The patient's boot on a leg exerciser needs a stiff back that can tilt sideways on its clamp.

It turns about an M6 stud, our datum, which is fixed in this part and points to the clamp. A friction ring, 40 mm across, lies round the stud. The clamp has a screw 33 mm below the stud; its head is 8.5 mm across and reaches 4 mm into this part's thickness. The plate must tilt 20 degrees each way and stop there.

The boot's sole is 96 mm wide and runs from 64 mm below the stud to 208 mm above it. Stay inside it. A strip of hook tape, 50 x 150 mm, holds it, centred 53 mm above the stud, so the boot side has to be flat.

The toes push with 30 N at the top of the sole. Wiped daily. We build 300 a year.

A flat plate is enough, so I cut it from aluminium sheet with the laser. It is 4 mm thick, so the clamp screw's head ends level with the boot side.

The head also ends the tilt. It runs in a curved slot, 8.9 mm wide, on a 33 mm radius about the stud, 20 degrees to each side. No separate stop is needed, and the slot stays 8 mm clear of the friction ring.

The plate is 78 mm wide, from 56 mm below the stud to 143 mm above. It carries the whole tape and stays inside the sole, with corners of 16 mm below and 35 mm above. The toes' push bends it most at the ring's upper edge: 30 x 188 / 208 = 27 MPa, little for 5052-H32.

The stud's hole is drilled and reamed to 6 mm, because the stud is pressed in. The surface stays bare, as 5052 resists corrosion well; daily disinfectant is to be tested.

The part in CadQuery (millimetres):

```python
"""Foot plate, with y up. The origin lies on the boot side, 22 mm below the stud's axis, and z points to the clamp."""

import math
import cadquery as cq


def sin(angle):
    return math.sin(math.radians(angle))


def cos(angle):
    return math.cos(math.radians(angle))


FOOT_SWING = 20
TILT_SLOT_W = 8.9
JAW_STUD_Z = 22
JAW_SCREW_Z = -11
PLATE_W, PLATE_T, PLATE_Z, PLATE_R = 78, 4, (-34, 165), (16, 35)


def polar(radius, angle):
    """A point around the stud's axis."""
    return radius * cos(angle), radius * sin(angle)


plate = (
    cq.Workplane("XY", origin=(0, PLATE_Z[0], 0))
    .box(PLATE_W, PLATE_Z[1] - PLATE_Z[0], PLATE_T, centered=(True, False, False))
    .edges("|Z").edges("<Y").fillet(PLATE_R[0])
    .edges("|Z").edges(">Y").fillet(PLATE_R[1])
)

inner = JAW_STUD_Z - JAW_SCREW_Z - TILT_SLOT_W / 2
outer = JAW_STUD_Z - JAW_SCREW_Z + TILT_SLOT_W / 2
start, end = 270 - FOOT_SWING, 270 + FOOT_SWING

stud_hole = cq.Workplane("XY", origin=(0, JAW_STUD_Z, 0)).circle(3).extrude(PLATE_T)

# the jaw screw's head ends the tilt
tilt_slot = (
    cq.Workplane("XY", origin=(0, JAW_STUD_Z, 0))
    .moveTo(*polar(inner, start))
    .threePointArc(polar(inner, 270), polar(inner, end))
    .tangentArcPoint(polar(outer, end), relative=False)
    .threePointArc(polar(outer, 270), polar(outer, start))
    .tangentArcPoint(polar(inner, start), relative=False)
    .close()
    .extrude(PLATE_T)
)

result = plate.cut(stud_hole).cut(tilt_slot)
```
